The drive wheel of a robotic mower is an open, ribbed dish. It needs a cover that keeps grass out and hides the axle nut, and that a dealer can take off to remove the wheel. Measured in mm from the middle of the tread, outboard positive:

1. The wheel's web lies from -16 to -12. It has four slots, 90° apart, 3.7 radially by 8.8, centred at radius 54.3. The space behind the web is open. On its outer face, no rib stands round a slot from radius 48 to 64, within 11 to either side of the slot's middle.
2. The wheel's ribs reach +4. Nut and shaft end at +14, within radius 8.
3. A trim ring surrounds the cover: bore radius 75.3, outer face at +18.5. Five tabs, equally spaced, reach inward from it to radius 64. They are 22 wide there and widen to 38 at radius 76. One tab lines up with a slot.
4. The ring's flange, in to radius 72.5 below +14.3, must stay trapped.
5. Sun, hosing, kerbs.

Needed: 40,000 a year.

Apart from knocks, only its own fit loads this cover, so it is a skin 2.2 mm thick, moulded in ASA for the sun. It is 150 mm across, which leaves 0.3 mm to the trim ring, and its edge has five notches for the ring's tabs. Between them the edge laps over the ring's flange by 2.5 mm and keeps it on.

A cap 33 mm across rises to +25 over the nut and shaft. Five sunken vanes, deepest near the middle, give the thin disc depth and so stiffness. Their undersides stay 3 mm clear of the wheel's ribs.

Four hooks reach through the slots. Each has a thick shoulder that stops on the web's outer face, and a barb that catches behind it. The 4 mm web is held with 0.1 mm of play. Bending about 0.75 mm over a length of 32 mm strains the hook by only 0.4%; where a hook hangs from a sunken vane it is 28 mm long, and the strain is 0.5%. The catch faces are square, so the cover can't shake off; a dealer pushes the hooks inward from behind the wheel. Four slides form the barbs.

CAD program (FreeCAD, mm):

```python
"""Wheel cover."""

import math

import FreeCAD as App
import Part
from FreeCAD import Vector

THIN = 2.5
THICK = 4
DRAFT = 1
BARB = 0.7
TREAD = 18
BLADES_ON_COVER = 5
COVER_R, CAP_D, CAP_TOP, WEB_Z, COVER_HOOK_R = 75, 33, 25, -16, 56
SWIRL = [(19, -2, 0), (32, 5, 0), (80, -14, 0), (72, 40, 0), (26, 16.5, 0), (17.5, 4.5, 0)]  # one sunken vane
RING_TAB = [(64, -11, 2), (76, -19, 0), (76, 19, 0), (64, 11, 2)]

ORIGIN, UP = Vector(0, 0, 0), Vector(0, 0, 1)


def lean(height, draft=DRAFT):
    return abs(height) * math.tan(math.radians(draft))


def oblong(width, length, radius, x=0, y=0):
    return [(x + i * width / 2, y + k * length / 2, radius) for i, k in ((1, -1), (1, 1), (-1, 1), (-1, -1))]


def polygon(points):
    return Part.Face(Part.makePolygon([*points, points[0]]))


def grown(points, z, by):
    """The corners of a counter-clockwise outline at the height z, when the outline grows."""
    out = []
    for before, p, after in zip([points[-1], *points], points, [*points[1:], points[0]]):
        u = Vector(p[0] - before[0], p[1] - before[1], 0).normalize()
        v = Vector(after[0] - p[0], after[1] - p[1], 0).normalize()
        out.append(Vector(p[0], p[1], z) + Vector(u.y + v.y, -u.x - v.x, 0) * (by / (1 + u.dot(v))))
    return out


def sides(points, z, by):
    """For each corner (x, y, corner radius), grown by so much: start, middle and end of its arc, its centre and its angle."""
    corners = grown(points, z, by)
    ends = []
    for k, (c, p) in enumerate(zip(corners, points)):
        if not p[2]:
            ends.append((c, None, c, None, 0))
            continue
        radius = p[2] + by
        u = (corners[k - 1] - c).normalize()
        v = (corners[(k + 1) % len(corners)] - c).normalize()
        half = u.getAngle(v) / 2
        inward = (u + v).normalize()
        reach = radius / math.tan(half)
        ends.append((
            c + u * reach,
            c + inward * (radius / math.sin(half) - radius),
            c + v * reach,
            c + inward * (radius / math.sin(half)),
            180 - math.degrees(2 * half),
        ))
    return ends


def flat(ends):
    """The flat face inside an outline."""
    edges = []
    for (start, middle, end, _, _), onward in zip(ends, [*ends[1:], ends[0]]):
        if middle:
            edges.append(Part.Arc(start, middle, end).toShape())
        edges.append(Part.LineSegment(end, onward[0]).toShape())
    return Part.Face(Part.Wire(edges))


def prism(points, z0, z1, by=0, draft=DRAFT):
    """An outline at z0, drawn to z1 with draft; a negative draft widens it."""
    first = sides(points, z0, by)
    second = sides(points, z1, by - lean(z1 - z0, draft))
    faces = [flat(first), flat(second)]
    for k, (a, b) in enumerate(zip(first, second)):
        n = (k + 1) % len(points)
        if a[1]:
            faces.append(Part.LineSegment(a[0], b[0]).toShape().revolve(a[3], UP, a[4]))
        faces.append(polygon([a[2], first[n][0], second[n][0], b[2]]))
    return Part.makeSolid(Part.makeShell(faces))


def turned(profile):
    """A solid of revolution about z from (radius, z)."""
    return polygon([Vector(r, 0, z) for r, z in profile]).revolve(ORIGIN, UP, 360)


def sideways(profile, width):
    """A profile of (x, z), drawn along y to either side."""
    return polygon([Vector(x, -width / 2, z) for x, z in profile]).extrude(Vector(0, width, 0))


def around(shape, radius, count, start=0):
    """Copies of a shape, evenly spaced about z."""
    moved = shape.translated(Vector(radius, 0, 0))
    return [moved.rotated(ORIGIN, UP, start + k * 360 / count) for k in range(count)]


def tongue(root, tip, width, thick):
    """The arm of a snap hook, hanging from root; its outer face is x = 0."""
    return prism(oblong(thick, width, 0, -thick / 2), tip, root, draft=-0.5)


def shoulder(root, low, width):
    """The thick root of a snap hook; it covers the barb, so that the core draws past it."""
    return prism(oblong(2, width + 1.6, 0, 0.05), low, root, draft=-0.5)


def barb(catch, tip, width):
    face = [(-0.6, catch), (BARB + 0.2, catch)]
    return sideways([*face, (BARB + 0.2, catch - 0.6), (0.1, tip + 0.3), (-0.6, tip + 0.3)], width - 0.4)


def cover_mass(wall):
    top = TREAD - wall
    face = [(0, -30), (100, -30), (100, top), (29, top), (CAP_D / 2 + 3.5 - wall, top - 5.5), (CAP_D / 2 + 0.4 - wall, top - 5.5), (CAP_D / 2 - wall, CAP_TOP - 1.5 - wall), (CAP_D / 2 - 1.5 - wall, CAP_TOP - wall), (0, CAP_TOP - wall)]
    # the seam of the dished cone lies inside a vane, that of the rim inside a ring tab
    mass = turned(face).rotated(ORIGIN, UP, 39)
    mass = mass.common(Part.makeCylinder(COVER_R + wall, 80, Vector(0, 0, -40)))

    floor = sideways([(0, top - 8.5), (30, top - 8.5), (COVER_R - 2, top - 0.4), (100, top - 0.4), (100, 30), (0, 30)], 120)
    floor = floor.rotated(ORIGIN, UP, 9)
    post_r = (CAP_D + 3.4 - 2 * wall) / 2
    post = Part.makeCone(post_r + lean(31), post_r, 31).rotated(ORIGIN, UP, 180)  # seam away from the vane
    vane = prism(SWIRL, TREAD + 1, 2, 1.2 + wall * 0.9, 7).common(floor.cut(post))
    return mass.cut(around(vane, 0, BLADES_ON_COVER, 180 / BLADES_ON_COVER - 9)).removeSplitter()


def wheel_cover_body():
    # hooks
    hooks = around(tongue(TREAD, WEB_Z - 3.5, 8, 2), COVER_HOOK_R, 4)
    hooks += around(shoulder(TREAD, WEB_Z + THICK + 0.05, 8), COVER_HOOK_R, 4)
    room = cover_mass(THIN - 0.3).cut(hooks).removeSplitter()
    cover = cover_mass(0).cut(room).removeSplitter()
    tabs = around(prism(RING_TAB, TREAD + 1, 8, 0.3, -1), 0, BLADES_ON_COVER)
    return cover.cut(tabs).removeSplitter()


cover = wheel_cover_body()
cover = cover.fuse(around(barb(WEB_Z - 0.05, WEB_Z - 3.5, 8), COVER_HOOK_R, 4)).removeSplitter()

result = cover
Part.show(result)
```
